- Holds the screw that tensions a robot's traverse belt, one at each end of the beam.
- Datum: top of the steel end pad, on the belt's centreline, at the line of the pad's two M6 threads. These are 32 mm apart across the belt and 8 mm deep.
- The belt's clamp slides on the pad. Its end face is 22 mm inward of the datum and has an M8 thread, 10 mm above the pad.
- The M8 screw pulls the clamp outward and is turned from the beam's end. A 4 mm lock nut needs room between clamp and post.
- The pad ends 18 mm outward of the datum.
- Pull: 950 N of belt tension, up to 2.1 kN when the saddle brakes hard near this end.
- Indoors, 600 a year.

The post is a small abutment: the M8 screw's head pulls on its outer face and two M6 screws hold it down. I mill it from 6061-T6 as a block 20 long, 50 wide and 24 high.

The M8 passes through a 9 mm hole, 10 mm above the pad, in line with the clamp's thread. The M6 holes lie 16 to each side, which leaves 8.2 mm of metal between them and the M8 hole. With 20 mm of length, 12 mm remain toward the clamp for the lock nut and for take-up.

The low pull keeps tipping small: 2100 N x 10 mm = 21 N m, or about 1.05 kN on each M6 with a lever of 10 mm. Sliding is held by friction: two screws at about 9 kN and a coefficient of 0.15 give 2.7 kN. Counterbores 6.5 deep sink the heads and let a 25 mm screw use 7.5 mm of the pad's thread.

The part in build123d (millimetres):

```python
"""Tension post."""

from collections import namedtuple
from itertools import product as combinations_of
from build123d import *

RIGHT = (1, 0, 0)
UP = (0, 0, 1)
CUT = Mode.SUBTRACT


def pm(half, about=0):
    """Two values, half to each side."""
    return about - half, about + half


def grid(*coordinates):
    """All points with these x, y and z; each is a number or several."""
    return list(combinations_of(*(c if isinstance(c, (tuple, list)) else (c,) for c in coordinates)))


Thread = namedtuple("Thread", "pitch core clear sink head key")
METRIC = {3: Thread(0.5, 2.5, 3.4, 6.5, 5.5, 2.5), 4: Thread(0.7, 3.3, 4.5, 7.5, 7, 3), 5: Thread(0.8, 4.2, 5.5, 9.5, 8.5, 4),
          6: Thread(1, 5, 6.6, 11, 10, 5), 8: Thread(1.25, 6.8, 9, 14, 13, 6), 16: Thread(2, 14, 18, 26, 24, 14)}
Belt = namedtuple("Belt", "pitch back land groove deep")
HTD8 = Belt(8, 1.6, 0.7, 5, 3.4)
POST_X = (90, 110)
POST_H = 24
POST_SCREWS = (100, pm(16))
JACK_Z = 10
TRAVERSE_BELT_Z = 22  # pitch line above the pads
Jaw = namedtuple("Jaw", "belt band length width thick along across screw cap")
TENSION_JAW = Jaw(HTD8, 30, 48, 50, TRAVERSE_BELT_Z - HTD8.land, 32, 39, 5, 3)


def slab(x, y, z, mode=Mode.ADD):
    """A box between three pairs of limits."""
    with Locations((sum(x) / 2, sum(y) / 2, sum(z) / 2)):
        Box(abs(x[1] - x[0]), abs(y[1] - y[0]), abs(z[1] - z[0]), mode=mode)


def facing(points, normal):
    return Locations(*[Plane(p, z_dir=normal).location for p in points])


def boss(points, normal, d, height, mode=Mode.ADD):
    with facing(points, normal):
        Cylinder(d / 2, height, align=(Align.CENTER, Align.CENTER, Align.MIN), mode=mode)


def drill(points, normal, d, depth):
    """Holes into the face that looks along normal."""
    boss(points, -Vector(normal), d, depth, CUT)


def clear(points, normal, m, depth, sink=0):
    """Clearance holes for screws, counterbored sink deep."""
    drill(points, normal, METRIC[m].clear, depth)
    if sink:
        drill(points, normal, METRIC[m].sink, sink)


with BuildPart() as post:
    slab(pm((POST_X[1] - POST_X[0]) / 2), pm(TENSION_JAW.width / 2), (0, POST_H))
    clear(grid(0, POST_SCREWS[1], POST_H), UP, 6, POST_H, sink=6.5)
    clear([((POST_X[1] - POST_X[0]) / 2, 0, JACK_Z)], RIGHT, 8, POST_X[1] - POST_X[0])

result = post.part
```
